At the delivery end of a pallet conveyor, a shaft drives two chains. One bar on each side carries a bearing of that shaft.

Requirements, measured from the bar's middle:
- It spans 930 mm between two 50 mm square legs.
- The bearing is a UCP205 pillow block, centred 355.8 mm towards the rear leg, with its two M10 bolts 105 mm apart. The shaft runs 36.5 mm above the bar's top.
- The bearing must come off without cutting the frame.
- If one chain jams, the shaft pulls with 2.5 kN along the bar. One bar also takes the motor's reaction of 130 N m.
- Indoors, dusty. 40 pieces a year.

I use 50 x 50 mm S235 tube, sawn to 930 mm and welded between the legs. The wall is 3 mm because two bolts clamp on it.

The bolts need nuts inside a closed tube. Each 11 mm hole in the top wall therefore has a 24 mm hole opposite it in the bottom wall, through which nut and socket spanner go in. The holes lie 303.3 and 408.3 mm from the middle. They also let the air out during welding, so no vent is drilled.

The large holes make this the weakest section, with a modulus of about 5,100 mm³. The jammed chain acts 61.5 mm above the tube's axis and brings about 150 N m; the motor adds 130. Even if one side of the bar took it all, that is 280,000 / 5,100 = 55 MPa, well below the yield of 235.

The part in CadQuery (millimetres):

```python
"""Drive side bar."""

import cadquery as cq


def both(half, middle=0):
    return (middle - half, middle + half)


CLEAR = {3: 3.4, 4: 4.5, 5: 5.5, 6: 6.6, 8: 9, 10: 11, 12: 13.5, 16: 18}
BAR, BAR_R = 50, 5
BAR_WALL = 3  # of the bars that take screws
SPANNER_WAY = {8: 18, 10: 24}  # holes in the far wall, for the socket spanner
FRONT_Y, FRONT_BAY, BAY, BAYS = -1145, 490, 980, 5
LEGS_Y = [FRONT_Y] + [FRONT_Y + FRONT_BAY + k * BAY for k in range(BAYS + 1)]
CHAIN_PITCH = 25.4
CHAIN_RUN = 202
PILLOW_BOLTS = both(52.5)
IDLER_Y = -1020
SHAFT_Y = IDLER_Y + CHAIN_RUN * CHAIN_PITCH


def box_tube(w, h, wall, radius, length):
    inside = (
        cq.Workplane("XY")
        .box(length, w - 2 * wall, h - 2 * wall)
        .edges("|X")
        .fillet(radius - wall)
    )
    return cq.Workplane("XY").box(length, w, h).edges("|X").fillet(radius).cut(inside)


length = BAY - BAR
holes = [(SHAFT_Y - LEGS_Y[-1] + BAY / 2 + u, 0) for u in PILLOW_BOLTS]
size = 10

tube = (
    box_tube(BAR, BAR, BAR_WALL, BAR_R, length)
    .copyWorkplane(cq.Workplane("XY", origin=(0, 0, BAR / 2)))
    .pushPoints(holes)
    .circle(CLEAR[size] / 2)
    .cutBlind(-BAR_WALL)
    .copyWorkplane(cq.Workplane("XY"))
    .pushPoints(holes)
    .circle(SPANNER_WAY[size] / 2)
    .cutBlind(-BAR / 2)
)

result = tube
```
